- Purpose: hold a stepper motor over a bracket so that its axis keeps an exact distance from a wheel's shaft below.
- Datum: the bracket's flat top z 0, its front face y 0, centre x 0.
- Bracket top: 28 wide, 35 long. M3 threads at (±9.5, 6) and (±9.5, 30); 3 mm dowels at (±9.5, 18), 1.7 mm proud.
- Motor: 42.3 mm square, 34 long, 220 g. Pilot 21.98 x 2; four M3 threads on a 31 mm square. Shaft 20 mm long, pointing forward.
- Motor axis at z 24.0; shaft end at y -18. No adjustment at assembly.
- Torque up to 0.28 N m, reversing. A pin 12.4 mm off the motor's axis, at y -26, passes it to the slots of the wheel, a Geneva wheel.
- Laboratory air with splashes. 10 a year.

"No adjustment" rules out a bent angle, whose bend would move the motor axis. The mount is milled from solid 6061, with the foot's underside, motor face and 22 mm pilot seat cut from one zero. The dowels fix it sideways, the pilot has 0.02 mm of play, and the axis comes out at 24 mm.

The shaft's end puts the motor's face at y 2, so an upright flush with the bracket's front is 2 mm thick. That is enough. The motor's weight, 2.2 N at 19 mm, bends a 28 x 2 mm section to about 2 MPa. The drive pin loads it more: 0.28 N m at 12.4 mm is 23 N, and 27 mm ahead of the upright that makes 610 N mm, or 33 MPa if all of it bends the section. 6061-T6 yields at about 275 MPa, which leaves room for a jam near a slot's mouth, where the pin pushes harder.

The motor's underside lies at z 2.85, so the foot is 1.8 mm thick and leaves 1.05 mm. Screws with 0.8 mm wafer heads fit there, and must go in before the motor. The upright is as wide as the foot at the bottom and widens to 43 mm from z 3.6 to back nearly the whole motor face. The front has a shallow 25.5 mm recess round the pilot seat.

The part in build123d (millimetres):

```python
"""Index mount. Its dowelled foot and the pilot's seat give the Geneva centres."""

from math import acos, sin, tan
from typing import NamedTuple
from build123d import *

CLEARANCE = {2: 2.4, 2.5: 2.9, 3: 3.4, 4: 4.5, 5: 5.5}
SLIP = 0.02  # a locating hole is this much over the dowel's size
LEAD_IN = 0.3
DOWEL_D = 3
BASE_H = 30
LUG_Z = 62.5
PAD_L = 35
PLATE_T, PLATE_R, MOUNT_FOOT, PILOT_RECESS = 2, 2, 1.8, 0.6
TOOL_Z = LUG_Z
TOOL_CIRCLE = 55.5
CENTRES = 32.5
CAROUSEL_Z = TOOL_Z + TOOL_CIRCLE
DRIVER_Z = CAROUSEL_Z + CENTRES
HEAD_X = 14
BRACKET_H = 96.5
TOP_HOLES = [(x, y) for x in (-9.5, 9.5) for y in (6, 30)]
TOP_DOWELS = [(x, 18) for x in (-9.5, 9.5)]
INDEX_PLATE_W, INDEX_PLATE_LOW, INDEX_NECK_R, INDEX_RECESS_D = 43, 20.4, 1.6, 25.5


class Stepper(NamedTuple):
    frame: float
    length: float
    cap: float
    stator: float
    cap_corner: float
    stator_corner: float
    holes: float
    screw: float
    thread: float
    shaft: float
    rotor: float
    grommet: tuple


NEMA17 = Stepper(frame=42.3, length=34, cap=9, stator=14.5, cap_corner=4, stator_corner=6.5, holes=31, screw=3, thread=4.5, shaft=20, rotor=22, grommet=(10, 0))
PILOT_D = 22


def outline(corners):
    """A face from corners (x, y) or (x, y, radius)."""
    arcs = []
    for k, (x, y, *radius) in enumerate(corners):
        here = Vector(x, y)
        back, on = ((Vector(*corners[(k + step) % len(corners)][:2]) - here).normalized() for step in (-1, 1))
        half, r = acos(max(-1, min(1, back.dot(on)))) / 2, radius[0] if radius else 0
        arcs.append((here + back * (r / tan(half)), here + (back + on).normalized() * (r / sin(half) - r), here + on * (r / tan(half))) if r else (here,) * 3)
    edges = []
    for (start, middle, end), (following, _, _) in zip(arcs, arcs[1:] + arcs[:1]):
        if (end - start).length > 1e-6:
            edges.append(Edge.make_three_point_arc(start, middle, end))
        if (following - end).length > 1e-6:
            edges.append(Edge.make_line(end, following))
    face = Face(Wire(edges))
    return face if face.normal_at().Z > 0 else -face


def both_sides(half):
    """The corners of a symmetric outline from those of its right half."""
    return half + [(-x, *rest) for x, *rest in reversed(half)]


def turned(profile):
    """A solid of revolution about z from its (radius, z) corners."""
    with BuildPart() as body:
        with BuildSketch(Plane.XZ):
            add(outline(profile))
        revolve(axis=Axis.Z)
    return body.part


def bored(d, depth):
    """A flat-bottomed seat down from z = 0, with its lead-in."""
    return turned([(0, 0), (d / 2 + LEAD_IN, 0), (d / 2, -LEAD_IN), (d / 2, -depth), (0, -depth)])


def motor_plate(half_outline, motor, axis, recess):
    """The upright of a mount, from y = 0 to the motor's face."""
    with BuildPart() as plate:
        with BuildSketch(Plane.XZ):
            add(outline(both_sides(half_outline)))
        extrude(amount=-PLATE_T)
        with Locations(Pos(0, PLATE_T, axis) * Rot(-90, 0, 0)):
            add(bored(PILOT_D, PLATE_T), mode=Mode.SUBTRACT)
        with Locations(Plane.XZ), Locations((0, axis)):
            Hole(recess / 2, depth=PILOT_RECESS)
            with GridLocations(motor.holes, motor.holes, 2, 2):
                Hole(CLEARANCE[motor.screw] / 2)
    return plate.part


axis, half = DRIVER_Z - BASE_H - BRACKET_H, INDEX_PLATE_W / 2
low = axis - INDEX_PLATE_LOW
with BuildPart() as mount:
    Box(2 * HEAD_X, PAD_L, MOUNT_FOOT, align=(Align.CENTER, Align.MIN, Align.MIN))
    with Locations(*TOP_HOLES):
        Hole(CLEARANCE[3] / 2)
    with Locations(*TOP_DOWELS):
        Hole((DOWEL_D + SLIP) / 2)
    add(motor_plate([(HEAD_X, 0), (HEAD_X, low, INDEX_NECK_R), (half, low, PLATE_R), (half, axis + half, PLATE_R)], NEMA17, axis, INDEX_RECESS_D))

result = mount.part
```
